Four cables go from the control end of a rail cart to its drive motor: two power leads of 10 mm and two control cables of 6 mm. They need a protected way through four cross beams.

Measured from the middle of the first beam, the webs stand at 0, 620, 1,500 and 2,600 mm. Each is 20 mm thick, with a 51 mm hole on the common line. Between the last two, a 650 kg battery is craned in and out about 90 mm from that line. The cables begin to turn away about 90 mm beyond the last web's middle, and later still at the front.

Push-in bushes, 20 mm deep, will guard the cables at both mouths. The frame is welded, blasted and painted. We build 40 carts a year, one of these in each.

Across the battery bay the cables hang free for 1,100 mm beside a load on a crane hook. An open clip rail would leave them exposed there, so I use steel tube all the way.

The holes settle the outside at 50 mm. With a 3 mm wall the bore is 44 mm, and about 38 mm remains inside a bush. The four cables fill 214 of 1,134 mm2, under a fifth, so they pull through easily and one can be replaced alone.

The length is 2,660 mm: 30 mm past the middle of each outer web. That leaves 20 mm beyond the web's face for a weld all round, and ends well before the cables turn.

S235 tube welds straight to the webs and is painted with the frame. The only work is two saw cuts.

CAD program (FreeCAD, mm):

```python
"""Motor conduit. It runs along z from its front end, 30 mm ahead of the first web's middle; the beams' y counts from the cart's middle."""

import FreeCAD as App
import Part
from FreeCAD import Vector

tray_beam_y = 550
end_beam_y = 2050
conduit_d = 50
conduit_wall = 3
conduit_overhang = 30
conduit_start = -end_beam_y - conduit_overhang
motor_conduit_length = tray_beam_y + conduit_overhang - conduit_start
d = conduit_d
bore = conduit_d - 2 * conduit_wall
length = motor_conduit_length

ring = Part.makeCylinder(d / 2, length).cut(Part.makeCylinder(bore / 2, length))

result = ring
Part.show(result)
```
